After a vacuum pump has stopped, its user loosens this knob by hand, without tools, to let room air in, and screws it home again to seal. It fits a G1/8 thread in the aluminium casing, behind a flat face 22 mm across; measured from that face, the thread is 7.5 mm deep and an 8.8 mm bore ends at 9.4 mm in a flat seat with a 0.8 mm orifice at its centre, which alone should set the air flow. An O-ring 3.5 x 2 on the knob closes the orifice against 1 bar and must come away with the knob; 2,000 are needed a year, and any mould must pay for itself within two years.

Grip, thread and air way are needed in one small piece, so it is moulded in flame-retardant polypropylene. The mould's payback is not costed.

Screwed home, the 21 mm head lands on the casing and leaves 1.55 mm between stem and seat. The 2 mm cord is then squeezed by 22%, however hard the user turns. One turn lifts the knob 0.9 mm and frees the ring. A 4.2 mm bead at the end of the 3.8 mm tip keeps the ring on the knob.

Air enters a 2.4 mm hole in the middle of the head and leaves by a 1.5 mm cross hole above the ring. Both are wider than the orifice, which sets the flow. The cross hole is drilled afterwards, which saves a side core in the mould.

The head is hollowed from both sides, leaving a 2.5 mm web, so that no thick lump sinks. Forty grooves round the rim give grip.

CAD program (CadQuery, mm):

```python
"""Vent knob."""

import cadquery as cq

G18 = (9.73, 0.907)
VENT_DEPTH = 9.4
KNOB_D, KNOB_H, KNOB_BAND, KNOB_RIBS, KNOB_DISH_D, KNOB_HOLE_D = 21, 8, 1.6, 40, 14.5, 2.4
KNOB_THREAD, KNOB_STEM, KNOB_HOLLOW, KNOB_CROSS_D, KNOB_CROSS_Z = 5.5, VENT_DEPTH - 1.55, 2.5, 1.5, -6.2
KNOB_TIP_D, KNOB_BEAD_D = 3.8, 4.2  # the bead keeps the seal on the tip


def section(*points):
    """Half the section of a turned piece."""
    outline = [(d / 2, z) for d, z, *_ in points]
    half = cq.Sketch().polygon(outline + outline[:1])
    for d, z, size in (p for p in points if len(p) == 3):
        half = half.reset().vertices(cq.selectors.NearestToPointSelector((d / 2, z, 0))).chamfer(size)
    return half.reset()


def knob_moulding():
    tip, floor = 0.25 - VENT_DEPTH, KNOB_CROSS_Z - 0.8
    half = section((0, tip), (KNOB_BEAD_D, tip), (KNOB_BEAD_D, tip + 0.25), (KNOB_TIP_D, tip + 0.55), (KNOB_TIP_D, -KNOB_STEM),
                   (7.6, -KNOB_STEM), (7.8, -KNOB_THREAD), (G18[0], -KNOB_THREAD, 0.5), (G18[0], 0),
                   (G18[0] + 0.3, KNOB_HOLLOW), (16, KNOB_HOLLOW), (16.3, 0), (KNOB_D, 0), (KNOB_D - 0.3, KNOB_H, 0.7),
                   (KNOB_DISH_D, KNOB_H, 0.3), (KNOB_DISH_D - 0.5, KNOB_H - 3), (5.4, KNOB_H - 3), (5, KNOB_H - 2),
                   (KNOB_HOLE_D, KNOB_H - 2), (KNOB_HOLE_D - 0.3, floor), (0, floor))
    knob = cq.Workplane("XZ").placeSketch(half).revolve(360, (0, 0, 0), (0, 1, 0))
    groove = cq.Solid.makeCone(0.5, 0.65, KNOB_H)
    grip = (
        cq.Workplane("XY", origin=(0, 0, KNOB_BAND))
        .polarArray(KNOB_D / 2 + 0.1, 0, 360, KNOB_RIBS)
        .eachpoint(lambda loc: groove.moved(loc), True)
    )
    return knob.cut(grip)


cross_hole = (
    cq.Workplane("XZ", origin=(0, 0, KNOB_CROSS_Z))
    .circle(KNOB_CROSS_D / 2)
    .extrude(KNOB_D, both=True)
)

result = knob_moulding().cut(cross_hole)
```
